- Closes the chamber of a lined ball valve and carries its second pipe flange. Needed: 1,000 a year.
- Datum: ball centre; this part lies toward −x.
- Body: joint face at x = −30, with a 124 mm recess whose floor is at x = −26. The cap must centre there and stop on that floor, pressing a 110 × 3 O-ring.
- Six M12 studs on a 150 circle, first one horizontal, ending at x = −63, with nuts 10.8 high.
- Pipe: face at x = −111, rim 180, raised face 118 × 3, four 18 mm holes on a 145 circle at 45°.
- Inside, bedded in silicone: a ceramic liner, 107.5 across to x = −41.5 and tapering to 81 at x = −50; a ceramic sleeve with a 69.7 tube and a 109.7 flange, its back at x = −105 on a 100 × 75 × 1 ring.
- 24 bar in test, over 116 mm at the joint; −20 to 150 °C.

In test, pressure pushes the cap off with 2.4 × π/4 × 116² = 25 kN, or 4.2 kN per stud. Pipe bending adds to that, so the joint must close on steel.

A 123.9 mm spigot centres the cap with 0.1 mm of play and bottoms at x = −26. The lobed flange then still stands 6 mm off the body, so the nuts always load the spigot. The flange is 14 mm thick, with 13.5 mm holes in six lobes for the studs.

Cast steel from a sand mould with a core gives the hollow neck close to shape. The neck is 82 mm over a 70 mm bore, a 6 mm wall. Pocket, neck bore, spigot and faces are turned, and the holes drilled. At the pipe end a shallow 100.8 mm recess holds the sleeve's cushion ring in place.

CAD program (FreeCAD, mm):

```python
"""Cap."""

import math

import FreeCAD as App
import Part
from FreeCAD import Vector

X = Vector(1, 0, 0)

END = 111
FLANGE_D, FLANGE_T, RAISED_D, RAISED_H = 180, 18, 118, 3
FLANGE_BACK, FLANGE_FRONT = END - FLANGE_T, END - RAISED_H
BOLT_CIRCLE, BOLT_HOLE = 145, 18
BOLTS = [App.Rotation(X, a).multVec(Vector(0, BOLT_CIRCLE / 2, 0)) for a in range(45, 360, 90)]
NECK_D, CHAMBER_D, NECK_R, CAST_R = 82, 122, 4, 3
CAP_HUB_D, CAP_HUB_X = 120, -65  # the hub between the joint flange and the neck
JOINT_X = -30
JOINT_GAP = 6
CAP_LOBE_T = 14
CAP_FACE = JOINT_X - JOINT_GAP
NUT_X = CAP_FACE - CAP_LOBE_T
JOINT_D, LOBE_R, LOBE_BLEND, LOBE_EDGE, CROWN_W, CROWN_H = 146, 13, 32, 2.5, 52, 82
STUD_CIRCLE = 150
STUDS = [App.Rotation(X, a).multVec(Vector(0, STUD_CIRCLE / 2, 0)) for a in range(0, 360, 60)]
SPIGOT_D, SPIGOT_X = 124, -26  # the spigot alone centres the cap, and bottoms steel on steel
M12_CLEAR = 13.5
FACE_D = 110
PLAY = 0.1
EDGE = 0.5
LEAD_IN = 0.8
SLEEVE_D = 70
FACE_T = 7
SLEEVE_CHAMFER = 2
SHIM_D = 100
SHIM_T = 1
SHIM_SEAT_D, SLEEVE_BACK = SHIM_D + 0.8, END - FACE_T + SHIM_T
POCKET_D = 108
CAP_CONE_X = 42
FLOOR_D = 82
FLOOR_X = 50


def rounded(before, corner, after, radius):
    """Start, middle and end of the arc that rounds a corner."""
    a = (before - corner).normalize()
    b = (after - corner).normalize()
    half = a.getAngle(b) / 2
    reach = radius / math.tan(half)
    middle = (a + b).normalize() * (radius / math.sin(half) - radius)
    return corner + a * reach, corner + middle, corner + b * reach


def turned(*corners):
    """A solid of revolution about X: corners are (x, r); one given as (x, r, radius) is rounded.

    The first and the last corner lie on the axis.
    """
    points = [Vector(c[0], c[1], 0) for c in corners]
    edges = []
    here = points[0]
    for i in range(1, len(corners)):
        if len(corners[i]) == 3:
            start, middle, end = rounded(points[i - 1], points[i], points[i + 1], corners[i][2])
            edges.append(Part.LineSegment(here, start).toShape())
            edges.append(Part.Arc(start, middle, end).toShape())
            here = end
        else:
            edges.append(Part.LineSegment(here, points[i]).toShape())
            here = points[i]
    edges.append(Part.LineSegment(here, points[0]).toShape())
    return Part.Face(Part.Wire(edges)).revolve(Vector(0, 0, 0), X, 360)


def towards(centre, point, radius):
    """The point of a circle that lies towards another point."""
    return centre + (point - centre).normalize() * radius


def flipped(piece, u, v):
    """The points of a piece of the outline, with y times u and z times v."""
    return [Vector(0, u * p.y, v * p.z) for p in piece]


def lobed_outline():
    """The joint flange, as a face in the YZ plane."""
    centre = Vector(0, 0, 0)
    side, upper = STUDS[0], STUDS[1]

    # centres of the blends between the disc and the two lobes
    stud_r, blend_r = STUD_CIRCLE / 2, JOINT_D / 2 + LOBE_BLEND
    swing = math.acos((blend_r**2 + stud_r**2 - (LOBE_R + LOBE_BLEND)**2) / (2 * blend_r * stud_r))
    low = Vector(0, blend_r * math.cos(swing), blend_r * math.sin(swing))
    high = Vector(0, blend_r * math.cos(math.pi / 3 - swing), blend_r * math.sin(math.pi / 3 - swing))

    # the crown
    peak = Vector(0, 0, CROWN_H)
    corner = Vector(0, CROWN_W / 2, CROWN_H - 1)
    foot = Vector(0, CROWN_W / 2 + 12, CROWN_H - 20)
    top = rounded(corner, peak, Vector(0, -CROWN_W / 2, CROWN_H - 1), 300)
    shoulder = rounded(foot, corner, peak, CAST_R)

    # centre of the fillet between the crown's flank and the upper lobe
    along = (corner - foot).normalize()
    out = Vector(0, along.z, -along.y)
    off = CAST_R - (upper - foot).dot(out)
    root = upper + out * off + along * math.sqrt((LOBE_R + CAST_R)**2 - off**2)

    p1 = towards(side, low, LOBE_R)
    p2 = towards(centre, low, JOINT_D / 2)
    p3 = towards(centre, high, JOINT_D / 2)
    p4 = towards(upper, high, LOBE_R)
    p5 = towards(upper, root, LOBE_R)
    p6 = root - out * CAST_R
    quarter = [
        (p1, towards(low, (p1 + p2) * 0.5, LOBE_BLEND), p2),
        (p2, towards(centre, (p2 + p3) * 0.5, JOINT_D / 2), p3),
        (p3, towards(high, (p3 + p4) * 0.5, LOBE_BLEND), p4),
        (p4, towards(upper, (p4 + p5) * 0.5, LOBE_R), p5),
        (p5, towards(root, (p5 + p6) * 0.5, CAST_R), p6),
        (p6, shoulder[0]),
        shoulder,
        (shoulder[2], top[0]),
    ]
    side_lobe = (Vector(0, p1.y, -p1.z), Vector(0, stud_r + LOBE_R, 0), p1)

    # once round, from the lobe at +y
    pieces = []
    for s in (1, -1):
        pieces += [flipped(piece, s, s) for piece in quarter]
        pieces.append(flipped(top, s, s))
        pieces += [flipped(piece[::-1], -s, s) for piece in reversed(quarter)]
        pieces.append(flipped(side_lobe, -s, -s))
    edges = [(Part.Arc(*p) if len(p) == 3 else Part.LineSegment(*p)).toShape() for p in pieces]
    return Part.Face(Part.Wire(edges))


def rims(part, x, radius):
    """The circular edges of that radius that lie square to X there."""
    return [e for e in part.Edges
            if isinstance(e.Curve, Part.Circle) and abs(e.Curve.Radius - radius) < 0.01
            and abs(e.CenterOfMass.x - x) < 0.01 and e.BoundBox.XLength < 0.01]


def lining_room(cone_x):
    """What is bored and drilled out of a casting whose pipe flange is at -x."""
    bore = turned((-JOINT_X, 0), (-JOINT_X, POCKET_D / 2), (-cone_x, POCKET_D / 2), (-FLOOR_X, FLOOR_D / 2),
                  (-FLOOR_X, SLEEVE_D / 2), (-(END - FACE_T - SLEEVE_CHAMFER), SLEEVE_D / 2),
                  (-(END - FACE_T), SLEEVE_D / 2 + SLEEVE_CHAMFER), (-(END - FACE_T), SHIM_SEAT_D / 2),
                  (-(SLEEVE_BACK - EDGE), SHIM_SEAT_D / 2), (-(SLEEVE_BACK - EDGE), FACE_D / 2),
                  (-END, FACE_D / 2), (-END, 0))
    holes = [Part.makeCylinder(BOLT_HOLE / 2, FLANGE_T, Vector(-END, 0, 0) + p, X) for p in BOLTS]
    return [bore] + holes


def cap_outside():
    """The cap before anything is bored."""
    lobed = lobed_outline().translated(Vector(NUT_X, 0, 0)).extrude(Vector(CAP_LOBE_T, 0, 0))
    lobed = lobed.makeFillet(LOBE_EDGE, [e for e in lobed.Edges if abs(e.CenterOfMass.x - NUT_X) < 0.01])
    spigot = (SPIGOT_D - PLAY) / 2
    hub = turned((SPIGOT_X, 0), (SPIGOT_X, spigot - EDGE), (SPIGOT_X - EDGE, spigot), (CAP_FACE - 1, spigot),
                 (CAP_FACE - 1, CHAMBER_D / 2 + 5), (NUT_X, CHAMBER_D / 2 + 5), (NUT_X, CAP_HUB_D / 2, NECK_R),
                 (CAP_HUB_X, CAP_HUB_D / 2, 9), (CAP_HUB_X - 2, NECK_D / 2, NECK_R),
                 (-FLANGE_BACK, NECK_D / 2, NECK_R), (-FLANGE_BACK, FLANGE_D / 2, 1),
                 (-FLANGE_FRONT, FLANGE_D / 2, 1), (-FLANGE_FRONT, RAISED_D / 2), (-END, RAISED_D / 2), (-END, 0))
    return lobed.fuse(hub).removeSplitter()


cap = cap_outside()
for tool in lining_room(CAP_CONE_X):
    cap = cap.cut(tool)
cap = cap.makeChamfer(LEAD_IN, rims(cap, SPIGOT_X, POCKET_D / 2))
for p in STUDS:
    cap = cap.cut(Part.makeCylinder(M12_CLEAR / 2, CAP_LOBE_T, Vector(NUT_X, 0, 0) + p, X))

# both edges of the raised face, and the bolt holes' mouths
cap = cap.makeChamfer(EDGE, rims(cap, -END, RAISED_D / 2) + rims(cap, -END, FACE_D / 2)
                      + rims(cap, -FLANGE_FRONT, BOLT_HOLE / 2))

joint_face = max((f for f in cap.Faces
                  if isinstance(f.Surface, Part.Plane) and abs(f.CenterOfMass.x - CAP_FACE) < 0.01),
                 key=lambda f: f.Area)
cap = cap.makeChamfer(EDGE, joint_face.OuterWire.Edges)

result = cap
Part.show(result)
```
